Cables from a robot's mast pass down through an open slit, 20 mm high, where a laser scanner looks out and spilt drinks may stand. This part leads up to eight cables across it, at most five of them 3 mm thick and the rest thinner, through a 20 mm hole in a 10 mm foot and a 3 mm plate above the slit, and a 19.8 mm hole in the 3 mm plate below, all on one axis. It goes in from above, carries no load, must keep liquid out of the lower hole, and is needed 300 times a year.

A tube closes the slit around the cables and keeps them in one narrow bundle in the scanner's view. It is sintered in PA12, which gives the flange and the bevelled entry without a tool.

The outside is 19.4 mm, so it drops through all three holes and leaves 0.2 mm all round in the lowest. Sealant fills that gap against spills. With a 1.2 mm wall the bore is 17 mm, enough for eight cables in a ring, even if all were 3 mm.

A flange of 23.4 mm, 2 mm thick, rests on the foot and sets the height. Below it the tube is 37 mm long: 36 mm through foot, plates and slit, and 1 mm beyond, so no cable touches the lower plate's edge. The upper mouth widens by 1 mm on each side where the cables bend in, and the lower end is bevelled to find the holes.

The part in build123d (millimetres):

```python
"""Cable duct. Takes the mast's leads through the foot and across the slit."""

from build123d import *

SLIT_Z = 271
RIM_Z = 291
DECK_T = 3
LIDAR_DECK_Z = SLIT_Z - DECK_T
SHOULDER_TOP = RIM_Z + DECK_T
FOOT_T = 10
SPINE_Z = SHOULDER_TOP + FOOT_T
DUCT_WALL = 1.5
WAY_D = 20

r, bore, length = WAY_D / 2 - 0.3, WAY_D / 2 - DUCT_WALL, SPINE_Z - LIDAR_DECK_Z + 1
with BuildPart() as duct:
    with BuildSketch(Plane.XZ):
        Polygon((bore, 1), (bore + 1, 2), (r + 2, 2), (r + 2, 0), (r, 0), (r, 0.5 - length), (r - 0.4, -length), (bore, -length), align=None)
    revolve(axis=Axis.Z)

result = duct.part
```
